In a lifting unit, the motor's 19 mm shaft sits in the hollow end of a gearbox pinion. This part squeezes that end onto the shaft, with no key. Distances run forward from a shoulder on the pinion.

- Hollow end: 22.97 mm outside, 11 mm long from the shoulder, which is 25.3 mm across. Two opposite slits, 2.2 mm wide, run along it.
- Any gap in the clamp must stay in line with one of these slits.
- Torque to hold: 8 N m, the motor brake's rating, at a friction of 0.12.
- Speed: 3,000 rpm.
- Fixed parts around it leave a 60 mm bore, and the motor's face stands at 12 mm.
- Tightening: through a fixed 6.8 mm hole, square to the axis, 17.5 mm beside it and at 5.5 mm.
- The motor must come off again for service.
- Quantity: 300 a year.

With 8 N m to hold by friction, one M5 screw is enough: at an assumed 8 kN it gives 8,000 x 0.12 x 0.019 = 18 N m.

The collar is a ring turned from C45, then milled, drilled and blackened. Under the screw's head the pressure is 8,000 / 33 mm² = 240 MPa, which C45 bears and which would come close to the yield of 6061 aluminium.

- **Bore 23 mm, width 11 mm:** the ring rests on the shoulder, which puts its screw under the key hole. It ends level with the pinion, 1 mm from the motor's face.
- **Outside 46 mm:** this leaves about 3 mm of steel on each side of the screw hole where it crosses the slit.
- **One 1 mm slit:** the fits need it to close by only about 0.1 mm.
- **A 2 mm pin hole opposite the slit:** a pressed-in pin reaches into the pinion's second slit and keeps the gaps in line.

CAD program (FreeCAD, mm):

```python
"""Clamp collar. Z runs forward along the axis, and the pinion's shoulder lies at z = 125."""

import FreeCAD as App
import Part
from FreeCAD import Vector

SOCKET_D = 23
SOCKET_END = 136
SLIT = 1
CLAMP_D, CLAMP_T, CLAMP_X, CLAMP_SEAT, CLAMP_PIN = 46, 11, 17.5, 7, (2, 12)
CLAMP_AT = SOCKET_END - CLAMP_T / 2
MOTOR_SHAFT = 19
CLEAR = {4: (4.5, 7.5), 5: (5.5, 9), 6: (6.6, 11)}  # clearance hole and counterbore


def tube(bore, outside, start, end, edge=0.3):
    base = Vector(0, 0, start)
    body = Part.makeCylinder(outside / 2, end - start, base).cut(Part.makeCylinder(bore / 2, end - start, base))
    return body.makeChamfer(edge, [e for e in body.Edges if isinstance(e.Curve, Part.Circle)])


CLAMP_PIN_TIP = Vector(-MOTOR_SHAFT / 2 - 0.5, 0, CLAMP_AT)  # the pin stands in the socket's slit and keeps the collar's slit in line with it


def clamp_screw_hole(size, seat, reach):
    """Counterbore, clearance and thread for a screw that comes down Z across a slit at z = 0."""
    clearance, counterbore = CLEAR[size]
    return Part.makeCylinder(size / 2, reach, Vector(0, 0, -reach)).multiFuse([
        Part.makeCylinder(clearance / 2, seat),
        Part.makeCylinder(counterbore / 2, reach - seat, Vector(0, 0, seat)),
    ])


collar = tube(SOCKET_D, CLAMP_D, SOCKET_END - CLAMP_T, SOCKET_END, 0.2)
collar = collar.cut(Part.makeBox(CLAMP_D, SLIT, 300, Vector(0, -SLIT / 2, -150)))

screw_hole = clamp_screw_hole(5, CLAMP_SEAT, CLAMP_D)
screw_hole.Placement = App.Placement(Vector(CLAMP_X, 0, CLAMP_AT), App.Rotation(Vector(1, 0, 0), -90))
collar = collar.cut(screw_hole)

collar = collar.cut(Part.makeCylinder(CLAMP_PIN[0] / 2, CLAMP_D, CLAMP_PIN_TIP, Vector(-1, 0, 0)))

result = collar
Part.show(result)
```
